- Clamps the inner rings of a taper bearing pair on a bevel gear shaft; 1,000 a year, two per gearbox.
- Datum: the end face of the outer bearing's inner ring.
- The shaft has an M35 × 1 thread from there to 6.5 mm out.
- It may touch only the inner ring; the cage turns at another speed close by.
- On one shaft a seal begins 7 mm from the datum. On the other the nut turns in a 57 mm recess, 7.5 mm deep from the datum.
- It takes bevel thrust of up to 1.8 kN, reversing, at up to 6,000 rpm.
- It is tightened solid inside the bearing sleeve, with a tubular socket that has four lugs. On the shaft with the seal, which is fitted later, the sleeve's bore is 62 mm and ends 14 mm from the datum.
- It is thread-locked with adhesive, and runs in grease.

The clamp face must run square to the thread, or it tilts the bearing ring. I therefore turn the nut from C45 bar and cut thread and face in one chucking. Blackening is enough protection in grease.

It is 6 mm thick, which gives six turns of thread and leaves 1 mm to the seal. The outside is 48 mm, well inside the 57 mm recess.

The bearing face is only 44 mm across. From there a 30° relief falls away to the rim, so the nut presses on the inner ring and stays off the cage.

Four slots, 6 mm wide and 2 mm deep, take the socket's lugs. A hook spanner has no room to swing: the 62 mm bore leaves 7 mm round the nut and runs 8 mm past it. The slots leave 4.5 mm of steel over the thread. Four equal slots also keep the nut balanced.

Nothing in the nut's shape locks it. The adhesive does that, so both threads must be free of grease when it goes on.

The model, in build123d:

```python
"""Bearing nut."""

from math import radians, tan
from build123d import *

EDGE = 0.5  # chamfer on the rim, at the end away from the bearing
BEVEL_BEARING = (35, 62, 18, 14, 17, 6.3, 20)  # 32007, C = 43 kN: 10,000 h at 3,000 rpm under the rated torque, both ways
NUT_THREAD = BEVEL_BEARING[0]
NUT_D = 48
NUT_FACE_D = 44
NUT_H = 6
NUT_SLOTS, NUT_SLOT_W, NUT_SLOT_DEPTH, NUT_SLOT_R = 4, 6, 2, 1.6
NUT_OUTSIDE = [(NUT_FACE_D, 0), (NUT_D, (NUT_D - NUT_FACE_D) / 2 * tan(radians(30))), (NUT_D, NUT_H, EDGE)]


def chamfered(corners):
    """A closed outline as (radius, z) points, with its chamfers cut."""
    points, out = [Vector(c[0] / 2, c[1]) for c in corners], []
    for k, (corner, point) in enumerate(zip(corners, points)):
        neighbours = points[k - 1], points[(k + 1) % len(points)]
        out += [point + (n - point).normalized() * corner[2] for n in neighbours] if len(corner) > 2 else [point]
    return [(p.X, p.Y) for p in out]


def half_section(outside, inside=None, axis=Plane.XY):
    """The face that a turned piece is revolved from; without an inside it reaches the axis."""
    inside = inside or [(0, outside[0][1]), (0, outside[-1][1])]
    with BuildSketch(axis * Plane.XZ.location) as section:
        with BuildLine():
            Polyline(chamfered(outside + [c for c in inside[::-1] if c not in outside]), close=True)
        make_face()
    return section.sketch


with BuildPart() as nut:
    revolve(half_section(NUT_OUTSIDE, [(NUT_THREAD, 0), (NUT_THREAD, NUT_H)]), Axis.Z)
    with BuildSketch():
        with PolarLocations(NUT_D / 2 - NUT_SLOT_DEPTH + NUT_SLOT_W / 2, NUT_SLOTS):
            RectangleRounded(NUT_SLOT_W, NUT_SLOT_W, NUT_SLOT_R)
    extrude(amount=NUT_H, mode=Mode.SUBTRACT)

result = nut.part
```
